- Carries the left half of a 1.4 kg curved glass lid on the base of a griddle, together with a cover behind the glass.
- Datum: lid centre line and the pane's inner face at the glass screws; y toward the free edge, z toward the food. Open, y leans back 13° from vertical.
- Pane: inner radius 400 mm, lower edge at y = -23. 3.5 mm screws at x = -145 and -195.5, y = 0.
- Cover: 2.9 mm screws at x = -144 and -176.5, y = -28; it meets the block at z = 0.
- Turning axis: along x at y = -40.5, z = 3.2, in a 6.5 mm groove from x = -189 to -197. Beyond it a deck has a 4.4 mm slit to x = -204.8. The lid may lift out only when upright.
- Open stop: a vertical wall 5.7 mm in front of the axis, met 9 mm below it with 100 N.
- Room below the pane: x = -130 to -190.
- Steam and fat; 60,000 a year.

Pivot, stop and clamp are one injection moulding in PA6-GF30, parted along the tongue and through the pivot so that no slide is needed there.

A 4.5 mm plate follows the pane's inner curve, with a raised seat round each glass screw. Below the glass it bends into a tongue 55.6 mm wide, whose rounded end meets the base's wall and stops the open lid.

The 6 mm pivot sticks out of the tongue's outer end. With 100 N acting about 5.4 mm from its root, it sees 100 x 5.4 / 21.2 mm³ = 25 MPa, which the glass-filled nylon bears.

From x = -195.2 outward the pivot has flats 3.8 mm apart. They line up with the 4.4 mm slit only when the lid is nearly upright. Turned further, the 6 mm round can't pass, and the lid is captive.

CAD program (OpenSCAD, mm):

```openscad
// Left hinge block.

$fn = 96;
eps = 0.01;

DRAFT = 1;
LID_PLAY = 1.5;
ROOF_X = 197;
PANE_R = 400;
PANE_T = 4;
HINGE_ANGLE = -13;
HINGE_SCREW_XS = [145, 195.5];
SMALL_SCREW_XS = [144, 176.5];
SMALL_SCREW_Y = -28;
BLOCK_X0 = 131;
BLOCK_X1 = 216.5;
TAB_X1 = 189;
BLOCK_TOP = 20;
BLOCK_T = 4.5;
BLOCK_R = 15;
WING_STEP = -19;
PANE_EDGE = -25;
KNEE_Y = -34;
PIVOT_DROP = 6.6;
PIVOT_D = 6;
TONGUE_L = 16.3;
TONGUE_ANGLE = -8;
TONGUE_INSET = 1.2;
PIVOT_TIP_X = 203;
PIVOT_FLATS = 3.8;
GLASS_SCREW_Z = 6.8;
SMALL_SCREW_Z = 2.7;

TAB_R = 1;
WING_R = 1.5;
EDGE_R = 0.8;

function polar(length, angle, start = [0, 0]) =
    start + length * [cos(angle), sin(angle)];

function arc(r, a0, a1, center) =
    let (n = ceil(abs(a1 - a0) * $fn / 360))
    [for (i = [0:n]) polar(r, a0 + (a1 - a0) * i / n, center)];

PIVOT = polar(-PIVOT_DROP, TONGUE_ANGLE, [KNEE_Y, BLOCK_T / 2]);
TONGUE_TIP = polar(-TONGUE_L, TONGUE_ANGLE, [KNEE_Y, BLOCK_T / 2]);

// Drafted side and rounded top edge of the plate, as [inset, z]
EDGE_INSET = (BLOCK_T - EDGE_R) * tan(DRAFT) + EDGE_R / cos(DRAFT);
EDGE = [
    [0, 0],
    for (i = [0:12])
        let (a = DRAFT + (90 - DRAFT) * i / 12)
        [EDGE_INSET - EDGE_R * cos(a), BLOCK_T - EDGE_R * (1 - sin(a))]
];

// Draws in the YZ plane and extrudes along +x
module along_x(x, length) {
    translate([x, 0, 0])
        rotate([90, 0, 90])
            linear_extrude(length)
                children();
}

// A drafted cone from z0 to z1, run back by eps at its wide end
module peg(x, y, d, z0, z1, draft = DRAFT) {
    height = abs(z1 - z0);
    translate([x, y, z0])
        rotate([z1 < z0 ? 180 : 0, 0, 0])
            translate([0, 0, -eps])
                cylinder(h = height + eps,
                         r1 = d / 2 + eps * tan(draft),
                         r2 = d / 2 - height * tan(draft));
}

// The ring that the pane is part of, in a frame on its inner face.
module pane_drum(inner, outer) {
    translate([0, PANE_R])
        difference() {
            circle(outer, $fn = 720);
            circle(inner, $fn = 720);
        }
}

// A plate on the inner face of the pane, with a raised seat for each screw.
module glass_clamp(screw_xs) {
    difference() {
        union() {
            difference() {
                children();
                along_x(-250, 500)
                    intersection() {
                        pane_drum(PANE_R, PANE_R + PANE_T);
                        translate([PANE_EDGE, -PANE_T]) square([60, 9]);
                    }
            }
            for (x = screw_xs) {
                peg(x, 0, 14, BLOCK_T, BLOCK_T + 1, 8);
                peg(x, 0, 11, BLOCK_T, GLASS_SCREW_Z + 2.7, 3);
            }
        }
        for (x = screw_xs) {
            peg(x, 0, 7.6, GLASS_SCREW_Z + 2.7, GLASS_SCREW_Z);
            peg(x, 0, 4, GLASS_SCREW_Z, -1);
        }
    }
}

// An outer corner of the plate, r at its base
module corner(x, y, r) {
    translate([x, y, 0])
        rotate_extrude()
            polygon([
                [0, 0],
                for (p = EDGE) [r - p[0], p[1]],
                [0, BLOCK_T]
            ]);
}

module plate() {
    low = KNEE_Y + 1;

    // tab
    hull()
        for (x = [BLOCK_X0 + TAB_R, TAB_X1 - TAB_R], y = [low + TAB_R, 0])
            corner(x, y, TAB_R);

    // wing
    hull() {
        corner(BLOCK_X0 + TAB_R, WING_STEP + TAB_R, TAB_R);
        corner(BLOCK_X1 - WING_R, WING_STEP + WING_R, WING_R);
        corner(BLOCK_X1 - WING_R, BLOCK_TOP - WING_R, WING_R);
        corner(BLOCK_X0 + BLOCK_R, BLOCK_TOP - BLOCK_R, BLOCK_R);
    }

    // inner corner between tab and wing
    difference() {
        translate([TAB_X1 - 1, WING_STEP, 0]) cube([1, 1, BLOCK_T]);
        translate([TAB_X1, WING_STEP, 0])
            rotate_extrude()
                polygon(concat(EDGE, [
                    [EDGE_INSET, BLOCK_T + eps],
                    [0, BLOCK_T + eps]
                ]));
    }
}

module ledge() {
    x0 = TAB_X1 - 1;
    x1 = BLOCK_X1 - 0.1;
    y0 = PANE_EDGE;
    y1 = WING_STEP + 2;
    height = 2.4 - 0.8;
    inset = height * tan(DRAFT);
    translate([(x0 + x1) / 2, (y0 + y1) / 2, 0.8])
        linear_extrude(height, scale = [1 - 2 * inset / (x1 - x0), 1 - 2 * inset / (y1 - y0)])
            square([x1 - x0, y1 - y0], center = true);
}

module tongue() {
    mid = BLOCK_T / 2;
    inner_r = 2;
    outer_r = inner_r + BLOCK_T;
    bend_r = inner_r + mid;
    bend = [KNEE_Y + bend_r * tan(-TONGUE_ANGLE / 2), mid + bend_r];
    down = -90 + TONGUE_ANGLE;  // square to the tongue, toward its underside
    along_x(BLOCK_X0 + TONGUE_INSET, TAB_X1 - BLOCK_X0 - 2 * TONGUE_INSET)
        polygon(concat(
            [[KNEE_Y + 2.5, 0]],
            arc(outer_r, -90, down, bend),
            arc(mid, down, down - 180, TONGUE_TIP),
            arc(inner_r, down, -90, bend),
            [[KNEE_Y + 2.5, BLOCK_T]]
        ));
}

module pivot() {
    flat_y = (PIVOT_FLATS + PIVOT_D) / 2;
    flats_x = ROOF_X - LID_PLAY - 0.3;
    difference() {
        along_x(TAB_X1 - 6.5, PIVOT_TIP_X - (TAB_X1 - 6.5))
            translate(PIVOT) circle(d = PIVOT_D);
        // flats
        along_x(flats_x, PIVOT_TIP_X - flats_x + eps)
            translate(PIVOT)
                rotate(-HINGE_ANGLE)
                    for (y = [-flat_y, flat_y])
                        translate([0, y]) square([2 * PIVOT_D, PIVOT_D], center = true);
    }
}

// The pivot turns in its seat, and the tongue stops the lid past centre. The pivot's
// flatted tip passes the slit in the deck only when the lid is upright.
module right_hinge_block() {
    difference() {
        union() {
            glass_clamp(HINGE_SCREW_XS) plate();
            ledge();
            tongue();
            pivot();
        }
        for (x = SMALL_SCREW_XS) {
            peg(x, SMALL_SCREW_Y, 6.2, BLOCK_T, SMALL_SCREW_Z);
            peg(x, SMALL_SCREW_Y, 3.2, SMALL_SCREW_Z, -1);
        }
    }
}

mirror([1, 0, 0]) right_hinge_block();
```
